Heating coils connect to a transformer head through two straight tubes that carry both current and cooling water. This is one of those tubes; 2,000 a year.

Datum is the front of the head's face plate, measured outward along the tube. At the head sits an M14 x 1.5 union for 8 mm tube with a 45 degree cone, whose tip is at 24 mm and measures 6.4 mm across, round a 6 mm bore. A flare nut with an 8.2 mm hole pulls the tube onto it. At the far end the coil's own tube, 6.35 mm outside, comes in along the same axis, ends at 186 mm and is brazed in. Up to 600 A flows at 30 kHz, with at least 4 L/min of water at up to 5 bar. The joint at the union is opened often.

The union asks for 8 mm tube, and soft copper flares without cracking. With a 0.8 mm wall the bore is 6.4 mm, the same as the tip of the union's cone. Water at 5 bar stresses it by only 2 MPa.

The current keeps to the outer 0.38 mm, about 9.1 mm². Over 172 mm that is 0.33 mΩ, so the tube loses some 117 W at 600 A. Without water it would soon glow; with 4 L/min the water warms by less than half a kelvin.

The near end is flared at 45 degrees to a 10 mm mouth. The far end, at 194 mm, is drilled out to 6.5 mm for a depth of 9, which gives the coil's tube a braze gap of 0.075 mm all round. It is belled as well, so that the braze has a funnel to run into; behind that, 6 mm of close lap remain. Neither end then passes an 8.2 mm hole, so the nut goes on before the flaring.

CAD program (FreeCAD, mm):

```python
"""Coil leg. Flared at the union behind its nut, and belled at the far end for the braze."""

import math
import FreeCAD as App
import Part
from FreeCAD import Vector

CONE_TIP = 24
FLARE_R = 5
LEG_D, LEG_WALL, LEG_END = 8, 0.8, 194
LEG_SOCKET = (6.5, 9)


def turned(profile):
    """A revolve of (radius, z) corners about z."""
    points = [Vector(r, 0, z) for r, z in profile]
    face = Part.Face(Part.makePolygon(points + points[:1]))
    return face.revolve(Vector(0, 0, 0), Vector(0, 0, 1), 360)


LEG_BORE = LEG_D - 2 * LEG_WALL
FLARE_BACK = CONE_TIP + LEG_BORE / 2 + LEG_WALL * math.sqrt(2)  # the flare's outer cone: z = FLARE_BACK - radius

bore, out, lip = LEG_BORE / 2, LEG_D / 2, LEG_WALL / math.sqrt(2)
mouth = CONE_TIP + bore - FLARE_R
flare = [(bore, CONE_TIP), (FLARE_R, mouth), (FLARE_R + lip, mouth + lip), (out, FLARE_BACK - out)]
leg = turned([*flare, *[(r, LEG_END + mouth - z) for r, z in reversed(flare)]])
socket = Part.makeCylinder(LEG_SOCKET[0] / 2, LEG_SOCKET[1], Vector(0, 0, LEG_END - LEG_SOCKET[1]))

result = leg.cut(socket)
Part.show(result)
```
